Two bolts clamp the bars of a switch blade together through disc springs, one at the hinge and one at the tip, and assemblers must have nothing to adjust. The bars have 10.2 mm holes. At the hinge, bars and washers are 41.6 mm thick and the springs must be held at 5.4 mm; at the tip the figures are 39.6 and 7.4 mm. The springs have 10.2 mm bores and push with up to 510 N. An M8 locknut with its washer, 10.8 mm tall together, closes each end. The hinge one also bears up to 1.5 kN sideways, shared between its two sides, and the blade turns on it. The tip one stops the blade as it closes: between the bars, its shank comes to lie on the head of a fixed screw. Made for outdoor use, 6,000 a year.

Both packs come to 47 mm: 41.6 + 5.4 and 39.6 + 7.4. One bolt therefore serves both places.

Its plain shank is 10 mm in diameter and exactly that long, and then steps down to an M8 thread. The locknut is tightened until its washer meets the step, so the shank's length sets the springs and the assembler needs no gauge.

The shank also guides the springs and is a smooth pivot, with no thread in the bars' holes. Sideways load gives 1,500 / 2 / 78.5 mm² = 10 MPa in shear. The thread is 13 mm long, enough for the 10.8 mm of nut and washer with 2 mm showing.

Cold heading in stainless 304 suits 6,000 a year: it forms the step and the head, the 16 mm hexagon is trimmed and the thread rolled.

The part in FreeCAD (millimetres):

```python
"""Blade bolt. The plain shank is the hinge pin, the discs' guide and, at the tip, the closing stop."""

import math

import FreeCAD as App
import Part
from FreeCAD import Vector

SHANK_D, SHANK_L, THREAD_D, THREAD_L = 10, 47, 8, 13
HEX_AF = 16
HEX_H = 6.4


def hexagon(flats, height):
    radius = flats / 2 / math.cos(math.pi / 6)
    corners = [
        Vector(radius * math.cos(i * math.pi / 3), radius * math.sin(i * math.pi / 3), 0)
        for i in range(6)
    ]
    profile = Part.Face(Part.makePolygon(corners + corners[:1]))
    prism = profile.extrude(Vector(0, 0, height))
    cone = Part.makeCone(flats / 2 + 1.7 * height, flats / 2, height)
    # The cone's seam faces a flat, so that it splits no corner
    cone.rotate(Vector(0, 0, 0), Vector(0, 0, 1), 30)
    return prism.common(cone)


def shank(d, length):
    rod = Part.makeCylinder(d / 2, length, Vector(0, 0, -length))
    tip = [e for e in rod.Edges if abs(e.CenterOfMass.z + length) < 0.01]
    return rod.makeChamfer(0.6, tip)


bolt = hexagon(HEX_AF, HEX_H).multiFuse([
    shank(THREAD_D, SHANK_L + THREAD_L),
    Part.makeCylinder(SHANK_D / 2, SHANK_L, Vector(0, 0, -SHANK_L)),
])

result = bolt.removeSplitter()
Part.show(result)
```
